- Job: guide six elastic tubes where they leave the base of a small bending manipulator. Each slides 20 mm lengthwise and bends freely in front.
- Datum: the manipulator's axis and this part's rear face; angles from the top.
- Tubes: 0.6 mm diameter, on a 3.8 mm radius, at 20° to either side of 0°, 120° and 240°. Each brings a bending moment of up to 10 N mm.
- Support: three M4 rods on a 21.5 mm radius at 60°, 180° and 300°, with nuts 7 mm across flats on both faces.
- Moving neighbours: six M3 nuts, 13.5 mm out and 5.7 mm to either side of the 0°, 120° and 240° lines. At full stroke the nuts reach 1.3 mm past the rear face, and their studs 2.4 mm.
- Indoors, dry, no lubricant on the tubes. Five a year.

The moving nuts decide the outline. A full disc would stop them, so the plate is a three-armed star that reaches only to the rods. Its arms are 8.5 mm wide, which leaves 1.4 mm to the corners of the nuts, and 14 mm blends join them round the guide holes.

It is laser-cut from 2.5 mm cast acrylic. The six guide holes are too small and too critical for the laser, so they are drilled in a jig that locates on the rod holes.

Each hole is 0.7 mm, for 0.1 mm of play on the tube. Both mouths are countersunk to 0.9 mm, so a bent tube doesn't bear on a sharp edge and threads in easily. That leaves 2.3 mm of land. A moment of 10 N mm becomes a couple of under 5 N across it, which needs no separate bush.

CAD program (build123d, mm):

```python
"""Guide plate."""

import math
from build123d import *

THIN_SHEET = 2.5                    # the plate's thickness
TIE_HOLE = 4.3
TIE_RADIUS = 21.5
TIE_ANGLES = (-60, 60, 180)
GUIDE_ARM = 8.5
GUIDE_BLEND = 14
PAIR_ANGLES, CORD_PAIR_ANGLES = (0, 120, 240), (60, 240)
SEATS, CORD_SEATS = ([(angle, side) for angle in angles for side in (-1, 1)] for angles in (PAIR_ANGLES, CORD_PAIR_ANGLES))
LEG_HOLE = 0.7
GUIDE_MOUTH = 0.9
GUIDE_RADIUS = 3.8
LEG_SPREAD = 20


def round_axis(radius, angle):
    """A place in the plate, at an angle from the top (+Y) toward -X."""
    return Vector(-radius * math.sin(math.radians(angle)), radius * math.cos(math.radians(angle)))


def guide_hole(angle, side):
    return round_axis(GUIDE_RADIUS, angle + side * LEG_SPREAD)


TIE_PLACES = [round_axis(TIE_RADIUS, angle) for angle in TIE_ANGLES]

with BuildPart() as plate:
    with BuildSketch() as star:
        for end in TIE_PLACES:
            SlotCenterPoint(end / 2, end, GUIDE_ARM)
        fillet(star.vertices().sort_by_distance((0, 0, 0))[:3], GUIDE_BLEND)
        with Locations(*TIE_PLACES):
            Circle(TIE_HOLE / 2, mode=Mode.SUBTRACT)
    extrude(amount=THIN_SHEET)
    for face in (Plane.XY.offset(THIN_SHEET), Plane.XY.reverse()):
        with Locations(*[face.shift_origin(face.origin + guide_hole(*s)) for s in SEATS]):
            CounterSinkHole(LEG_HOLE / 2, GUIDE_MOUTH / 2, counter_sink_angle=90)

result = plate.part
```
